Under a mower's blade motor, four M4 screws pull a plastic shield up against the motor's cup. The screws need something to bear on that won't creep, and about 10 W of motor heat needs a way out.

Datum: the shield's flat underside and the spindle axis.
- Screws: four on a Ø38 circle, each through a metal spacer, Ø7, that ends at the datum and touches the motor at its other end.
- A seal housing, Ø28.2, passes through the middle and ends 4 mm below the datum.
- Above the 2.5 mm shield, a rubber bead is squeezed at radii from 32 to 36 mm. The shield must not sag there.
- Below, a hub flange, Ø40, spins 10 mm under the datum. Screw heads are 4 mm high.
- Wet clippings, and the wind of the cutting disc.
- 20,000 a year.

The piece must be stiff, conduct heat and resist wet grass, so I choose a flat aluminium disc. The screws clamp plate, spacers and motor as one metal stack, and the plastic shield carries none of their load.

At Ø74 the plate reaches a radius of 37 mm, just past the rubber bead, and backs the shield all the way under it. Two millimetres of thickness leaves 4 mm between screw heads and spinning flange.

The centre hole is 28.6 mm, 0.4 more than the seal housing. The four holes are 4.3 mm, and 2.5 mm of metal remains between them and the centre, enough to pierce cleanly in sheet this thick.

The open face is about 36 cm². If all 10 W left there, at my estimate of 50 W/m²K in the disc's wind, the plate would run some 56 K above the air. That is to be tested. The flat outline needs only piercing and blanking.

CAD program (build123d, mm):

```python
"""Motor plate. z = 0 is its lower face, on which the screw heads bear; the shield's underside, the datum, is at z = 2."""

import math
from build123d import *

SUB = Mode.SUBTRACT


def polar(r, degrees, x=0):
    return x + r * math.cos(math.radians(degrees)), r * math.sin(math.radians(degrees))


MOTOR_HOLES = [polar(19, a) for a in (45, 135, 225, 315)]
PLATE_D, PLATE_THICK, PLATE_HOLE, SEAL_WAY = 74, 2, 4.3, 28.6  # the plate backs the shield under the rubber bead, and sheds the motor's heat in the disc's wind

with BuildPart() as plate:
    with BuildSketch():
        Circle(PLATE_D / 2)
        Circle(SEAL_WAY / 2, mode=SUB)
        with Locations(MOTOR_HOLES):
            Circle(PLATE_HOLE / 2, mode=SUB)
    extrude(amount=PLATE_THICK)

result = plate.part
```
